The motor that drives a ball launcher's wheel sticks out beside the barrel, where hands reach to aim. Cover it, but let it cool.

Datum: motor axis and the front face of its mounting plate.
- Plate: 30 mm in diameter and 3 mm thick, with air inlets in its rim. A leg 24 mm wide leaves it on one side and occupies the first 8 mm of length out to 17 mm from the axis; further out it slopes back to 16.5 mm.
- Motor: 27.7 mm in diameter, from 3 to 40.8 mm. Its tags, with a capacitor across them, reach 46 mm.
- A 2.5 mm lead enters from the side near the tags: from the right, seen from the rear with the leg down. A cable tie on it, inside the cover, keeps a pull on the lead off the tags.
- The motor may draw 24 W at its current limit, and is switched off after 2 s there.
- The cover goes on from the rear, must not rattle or turn, and must come off for work on the tags.
- Production: 200 a year.

Cooling decides the inside. A plain tube fitted to the motor would block the air, so three ribs hold the cover 1.3 mm off the can. Air enters at the plate, passes along the motor and leaves through six 4 mm vents in the end.

The cover is a cup, 33 mm in diameter and 49 mm long, with a 30.3 mm bore. Its 1.5 mm end leaves 1.5 mm behind the capacitor. Printed in PA12 powder, the ribs, vents and side holes need no tooling.

A notch 24.4 mm wide and 8 mm deep slides over the plate's leg. It stops the cover on its way forward and keeps it from turning. One rib is 6 mm wide, against 3 mm for the others, to take a small threaded insert. A set screw in it bears on the can, keeps the cover from sliding off to the rear and stops rattle. A 3.5 mm hole at 43.2 mm admits the lead beside the tags.

The model, in FreeCAD:

```python
"""Motor cover."""

import FreeCAD as App
import Part
from FreeCAD import Vector
from math import cos, radians, sin

PLAY = 0.3
HOLDER_T = 3
HOLDER_W = 24
CAN_D = 27.7
CUP_L = 5
COVER_D, COVER_L, COVER_EDGE, COVER_SCREW_AT, COVER_SCREW_ANGLE = 33, 49, 1.5, 29, 51
COVER_BORE, COVER_END, COVER_LEAD_AT, VENTS, VENT_D, VENT_R = 30.3, 1.5, 43.2, 6, 4, 11
RIB_W, RIB_Z = 3, (10, 35)  # three ribs hold the cover off the can, so that air passes
LEAD_D = 2.5
SMALL_INSERT_D = 3.5
O = Vector(0, 0, 0)
X = Vector(1, 0, 0)
Z = Vector(0, 0, 1)


def polar(radius, angle, z=0):
    return Vector(radius * cos(radians(angle)), radius * sin(radians(angle)), z)


def bore(at, way, d, depth):
    return Part.makeCylinder(d / 2, depth, at, way)


def lead_in(at, way, d, size=0.4):
    """A chamfer at the mouth of a bore that runs from at along way."""
    return Part.makeCone(d / 2 + size, d / 2 - size, 2 * size, at, way)


def slab(x, y, z):
    """A block between two values on each axis."""
    return Part.makeBox(*(abs(b - a) for a, b in (x, y, z)), Vector(min(x), min(y), min(z)))


def outline(points, y=0):
    corners = [Vector(x, y, z) for x, z in points]
    return Part.Face(Part.makePolygon(corners + corners[:1]))


COVER_SCREW = polar(COVER_D / 2, 180 - COVER_SCREW_ANGLE, COVER_SCREW_AT)
COVER_VENTS = [polar(VENT_R, 360 / VENTS * (k + 0.5)) for k in range(VENTS)]

cover = Part.makeCylinder(COVER_D / 2, COVER_L)
cover = cover.makeFillet(COVER_EDGE, [e for e in cover.Edges if e.CenterOfMass.z > COVER_L - 0.01])
cover = cover.cut(bore(O, Z, COVER_BORE, COVER_L - COVER_END))
cover = cover.cut(lead_in(O, Z, COVER_BORE, 0.3))

can, rim = (CAN_D + PLAY) / 2, COVER_BORE / 2 + 0.5
ribs = []
for k in range(3):
    half = RIB_W if k == 0 else RIB_W / 2  # the wide one takes the insert
    rib = outline([(rim, RIB_Z[0] - 1), (can, RIB_Z[0] + 2), (can, RIB_Z[1]), (rim, RIB_Z[1])], -half)
    rib = rib.extrude(Vector(0, 2 * half, 0))
    rib.rotate(O, Z, 180 - COVER_SCREW_ANGLE + 120 * k)
    ribs.append(rib)
cover = cover.fuse(ribs).removeSplitter()

cover = cover.cut(slab((-HOLDER_W / 2 - 0.2, HOLDER_W / 2 + 0.2), (0, -COVER_D), (0, HOLDER_T + CUP_L)))  # it slides on until this notch stops on the holder's leg
for vent in COVER_VENTS:
    cover = cover.cut(bore(vent, Z, VENT_D, COVER_L + 1))
cover = cover.cut(bore(COVER_SCREW, polar(-1, 180 - COVER_SCREW_ANGLE), SMALL_INSERT_D, 5))  # for the insert whose set screw bears on the can
cover = cover.cut(bore(Vector(0, 0, COVER_LEAD_AT), X, LEAD_D + 1, COVER_D))

result = cover.removeSplitter()
Part.show(result)
```
